Three copper segments form the commutator of a small 12 V motor. They need a carrier that insulates them from the shaft. Datum: the carrier's front end, with angles from one pole of the rotor.

- Shaft: 1.97 mm, plain; no sliding.
- Segments: 0.35 mm thick, 1.9 mm inner radius, ending 5.8 mm back. Each has a tang 1 mm wide, bent outwards at 60°, 180° or 300°, its front face 1.2 mm back.
- Varistor ring: 5.4 mm bore, lying on the tangs' rear faces.
- Winding insulator, in front: three pegs at 0°, 120° and 240°, 1 mm wide, from 2.3 to 3.3 mm radius, reaching 1 mm back. They set the carrier to the poles, within 3°.
- Thrust washer: 4 mm across, 6 mm back.
- Brushes: two, 0.2 N each, at 6,000 rpm.
- Up to 90 °C; 200,000 motors a year.

Insulation and fine keyways in one small piece point to a moulding. I choose glass-filled nylon because it keeps its shape under the segments when warm.

The barrel is 3.8 mm across, to fit inside the segments, and 6 mm long, so the thrust washer runs on its end and not on the copper. Its bore is 1.95 mm, pressed onto the shaft with 0.02 mm of interference, which leaves 0.92 mm of plastic between shaft and copper.

A 6 mm flange at the front does the keying. Three notches, 1.3 mm wide and 0.35 mm deep, take the tangs, so the brushes can't drag the segments round. The notches are as deep as the copper is thick, so flange and tangs end level and the varistor ring lies flat on them.

Three slots between them, 1.2 mm wide, take the insulator's pegs. The 0.1 mm of play on each side lets the sleeve turn by 0.1 / 3 rad, about 2°, within the 3° allowed.

The part in CadQuery (millimetres):

```python
"""Sleeve."""

import cadquery as cq

RUN = 0.03
PRESS = 0.02
AXLE_D = 2 - RUN
AXLE_SEAT = AXLE_D - PRESS
POLE_ANGLES = range(0, 360, 120)
SLEEVE_D, SLEEVE_L, SLEEVE_FLANGE_D, SLEEVE_FLANGE_T = 3.8, 6, 6, 1.2
SEGMENT_T = 0.35
TANG_ANGLE, TANG_NOTCH, KEY_R, KEY, KEY_PLAY = 60, 1.3, 2.3, 1, 0.2

sleeve = (
    cq.Workplane("XY")
    .circle(SLEEVE_FLANGE_D / 2)
    .extrude(SLEEVE_FLANGE_T + SEGMENT_T)
    .faces(">Z")
    .workplane()
    .polarArray(SLEEVE_D / 2, TANG_ANGLE, 360, len(POLE_ANGLES))  # notches key the tangs
    .rect(SLEEVE_D, TANG_NOTCH)
    .cutBlind(-SEGMENT_T)
    .polarArray(KEY_R - KEY_PLAY / 2 + SLEEVE_D / 2, 0, 360, len(POLE_ANGLES))  # and take the insulator's pegs
    .rect(SLEEVE_D, KEY + KEY_PLAY)
    .cutBlind(-SLEEVE_L)
    .union(cq.Workplane("XY").circle(SLEEVE_D / 2).extrude(SLEEVE_L))
    .faces(">Z")
    .workplane()
    .hole(AXLE_SEAT)
)

result = sleeve
```
